The insulated tank of a laboratory bath empties through its floor. A short outlet is needed that leads the liquid down through the insulation to a drain tube. All depths are measured from the inside of the tank floor.

- The floor is stainless sheet, 1 mm thick. Its hole will be pierced to suit the outlet.
- Nothing may stand above the floor, or liquid stays behind.
- Felt under the floor has a 14 mm hole. The sheet shelf below the insulation ends at 35.5 mm depth.
- The drain tube, 9.5 mm outside, stands upright on the same axis. Its end is at 95.8 mm depth and its bend begins at 114.8 mm. It needs 8 mm of overlap.
- The joint to the tube is made inside the cabinet, after the tank is in place.
- Water, glycol mix or silicone oil, -30 to 200 °C, at about 0.03 bar of liquid head.
- Yearly need: 2,000.

This is a straight piece of 304 tube, sawn to length and tumbled to take off the burrs. The pressure is negligible, so the joints decide the sizes.

At the top the stub is welded into the floor, with its end flush with the inside so that the tank runs empty. Its 1.2 mm wall is close to the 1 mm floor, and both edges melt at a similar rate.

At the bottom the 9.6 mm bore leaves 0.05 mm all round the 9.5 mm drain tube, a gap that draws in silver braze. Ordinary tube doesn't hold that gap: the usual 10% on the wall shifts the bore by 0.24 mm, more than the whole 0.1 mm of play. The tube must be ordered with its bore held between 9.6 and 9.7 mm. The length of 103.8 mm gives the 8 mm overlap and stops 11 mm short of the tube's bend. It also puts the joint 60 to 68 mm below the shelf, where a torch can reach it away from the insulation.

The outside diameter is 12 mm, which passes the 14 mm hole in the felt.

The model, in build123d:

```python
"""Drain stub. z = 0 is its lower end and z points up; its top end is flush with the inside of the tank floor."""

from build123d import *

T = 1.2
DECK_Z = 492
TANK_H = 200
SPACER_H = 2
TANK_Z = DECK_Z - T - SPACER_H
LEG_Z = 185
STUB_D = 12
STUB_WALL = 1.2
STUB_Z = LEG_Z


def turned(*profile):
    """A round piece from its outline of (diameter, z)."""
    with BuildPart() as p:
        with BuildSketch(Plane.XZ):
            Polygon(*[(d / 2, z) for d, z in profile], align=None)
        revolve(axis=Axis.Z)
    return p.part


d = STUB_D
bore = STUB_D - 2 * STUB_WALL
h = TANK_Z - TANK_H - STUB_Z

result = turned((bore, 0), (d, 0), (d, h), (bore, h))
```
